A dryer's round steel bowl hangs on rubber mounts. This part surrounds its mouth and carries what the operator touches. The datum is the bowl's axis, x right, y up.

- Bowl: 316L, 252 outside, welded in flush with the front.
- Two hinge blocks: M5 screws at x −112.5, y 134, 103, −114 and −145. The door weighs about 2.5 kg.
- A gas barb with a 9 mm washer passes at (−123, −115).
- Push buttons for 22.5 holes at (130, ±130); door sensor M8 × 1 at (122, 66).
- Support tabs behind: M6 at x ±134, y −173 and −193.
- Cable mounts behind: M4 at x 146, y −70, 0 and 62.
- Frame tubes stand at x −189 and 179; the bowl sways up to 5.
- Two of the four slings that lift the 44 kg unit hook in here.
- Deionised water; 300 a year.

The plate is welded to a 316L bowl and gets wet with it, so it is 316L as well. Everything it carries sits on one plane, which suits a laser-cut sheet with two bends.

I make it 5 thick. That gives an M5 hinge screw six turns of thread in the sheet itself, with no nuts to reach behind the bowl. The threads are cut after welding, so heat doesn't spoil them.

The width is 356, which leaves 6 to the frame on each side for a sway of 5. Both side edges are bent back, 30 deep overall, to stiffen the sheet beside its large opening. That opening is 252.2, a weld gap of 0.1 all round. The narrowest bridge beside it, at the door sensor's hole, is still 8.6 wide. Two 14 mm holes at y 90, 146 to either side of the plate's middle, take the sling hooks.

CAD program (CadQuery, mm):

```python
"""Front plate."""

import cadquery as cq

CLEAR = {3: 3.4, 4: 4.5, 5: 5.5, 6: 6.6, 8: 9}
PANEL_HOLE = 22.5  # IEC 60947-5-1 D22
AXIS_X = 5
DOOR_LEFT = -133
DOOR_TOP = 144
DOOR_BOTTOM = -155
DOOR_T = 20
HINGE_X = DOOR_LEFT + DOOR_T / 2
BLOCK_H = 51
BLOCK_GAP = 2
BLOCK_Y = (DOOR_TOP - BLOCK_H / 2, DOOR_BOTTOM + BLOCK_H / 2)
BLOCK_SCREW_X, BLOCK_SCREW_PITCH = 10.5, 31
KNUCKLE_BOTTOM = DOOR_BOTTOM + BLOCK_H + BLOCK_GAP
PIN_PORT = 13
BUTTON_X = 130
BUTTON_Y = 130
REED_AT = (122, 66)
PLATE_T, PLATE_W, PLATE_TOP, PLATE_BOTTOM, PLATE_LIP, PLATE_BEND = 5, 356, 152, -205, 30, 6  # it sways on the isolators, 6 or more from the frame
BOWL_BORE = 246
BOWL_WALL = 3
BOWL_R, WELD_PLAY = BOWL_BORE / 2 + BOWL_WALL, 0.2
SLING_D = 14
PLATE_SLINGS = [(s * 146 - AXIS_X, 90) for s in (-1, 1)]
MOUNT_W = 220
TAB_X = 24
TAB_Y = (-173, -193)

FRONT_MOUNTS = [(146, y) for y in (-70, 0, 62)]
BLOCK_SCREWS = [(BLOCK_SCREW_X, s * BLOCK_SCREW_PITCH / 2) for s in (-1, 1)]
HINGE_SCREWS = [(HINGE_X + x, middle + y) for middle in BLOCK_Y for x, y in BLOCK_SCREWS]
SEAL_PORT = (HINGE_X, KNUCKLE_BOTTOM - PIN_PORT)
TAB_SCREWS = [(s * (MOUNT_W / 2 + TAB_X), y) for s in (-1, 1) for y in TAB_Y]


def bent_block(width, height, radius):
    """A block on the lips' lower edge, as long as the plate, with its two upper long edges rounded."""
    return (
        cq.Workplane("XY")
        .box(width, PLATE_TOP - PLATE_BOTTOM, height, centered=(True, False, False))
        .edges("|Y and >Z")
        .fillet(radius)
        .translate((-AXIS_X, PLATE_BOTTOM, -PLATE_LIP))
    )


result = (
    bent_block(PLATE_W, PLATE_LIP, PLATE_BEND + PLATE_T)
    .cut(bent_block(PLATE_W - 2 * PLATE_T, PLATE_LIP - PLATE_T, PLATE_BEND))
    .pushPoints([(0, 0)]).hole(2 * BOWL_R + WELD_PLAY)
    .pushPoints(PLATE_SLINGS).hole(SLING_D)
    .pushPoints([(BUTTON_X, s * BUTTON_Y) for s in (-1, 1)]).hole(PANEL_HOLE)
    .pushPoints(HINGE_SCREWS).hole(5)
    .pushPoints([SEAL_PORT]).hole(11)
    .pushPoints([REED_AT]).hole(8)
    .pushPoints(TAB_SCREWS).hole(CLEAR[6])
    .pushPoints(FRONT_MOUNTS).hole(4)
)
```
